The skids of a landing gear are carbon tubes, 10 mm outside and 8 mm inside, cut square. Their four open ends need covering.
- Keep mud and water out of the tube, and keep the cut edge from scratching hands or catching in grass.
- Stay on when the drone slides forward on landing; come off by hand when a skid's other parts are changed.
- The last 31 mm of the tube is free, up to a foam sleeve.
- The tube's axis is 9.5 mm above flat ground, and the cap should not touch it.
- Number needed: 4,000 a year.

A soft cap that is stretched over the tube closes the end and covers the sharp edge at once. I mould it in TPE, which stretches and comes out of a simple straight-pull mould.

The bore is 9.5 mm at the closed end and 9.7 mm near the mouth, on the 10 mm tube, and that stretch of 0.5 to 0.3 mm is what holds it. It covers 19.5 mm of the tube, well short of the sleeve, so there is plenty of length to grip. At the mouth the bore widens to just over 10 mm, so the tube finds its way in.

The outside is about 12 mm, a wall of some 1.2 mm, and stays more than 3 mm off flat ground. The closed end is 1.5 mm thick, with its edge rounded by 1.5 mm so that it slides over grass. A round of 3 mm would be too large: it would thin the cap to some 0.6 mm at the bore's corner, just where the tube's sharp edge presses, and a slide on landing could cut it through. The round of 1.5 mm leaves nearly 1.2 mm there. The faces taper slightly for release.

The part in build123d (millimetres):

```python
"""Skid cap. The skid ends at z = 0."""

from build123d import *

LEAD_IN = 0.6
SKID_D = 10
CAP_STRETCH = 0.5
CAP_D, CAP_LONG, CAP_END, CAP_ROUND, CAP_TAPER = 12, 21, 1.5, 1.5, 0.1  # a larger round thins the corner on the tube's sharp edge

bore_r, mouth = (SKID_D - CAP_STRETCH) / 2, CAP_END - CAP_LONG
with BuildPart() as part:
    with BuildSketch(Plane.XZ) as section:
        Polygon((0, 0), (bore_r, 0), (bore_r + CAP_TAPER, mouth + 2 * LEAD_IN), (SKID_D / 2 + CAP_TAPER, mouth), (CAP_D / 2 + CAP_TAPER, mouth),
                (CAP_D / 2 - CAP_TAPER, CAP_END), (0, CAP_END), align=None)
        fillet(section.vertices().sort_by_distance((CAP_D / 2, CAP_END))[0], CAP_ROUND)
    revolve(axis=Axis.Z)

result = part.part
```
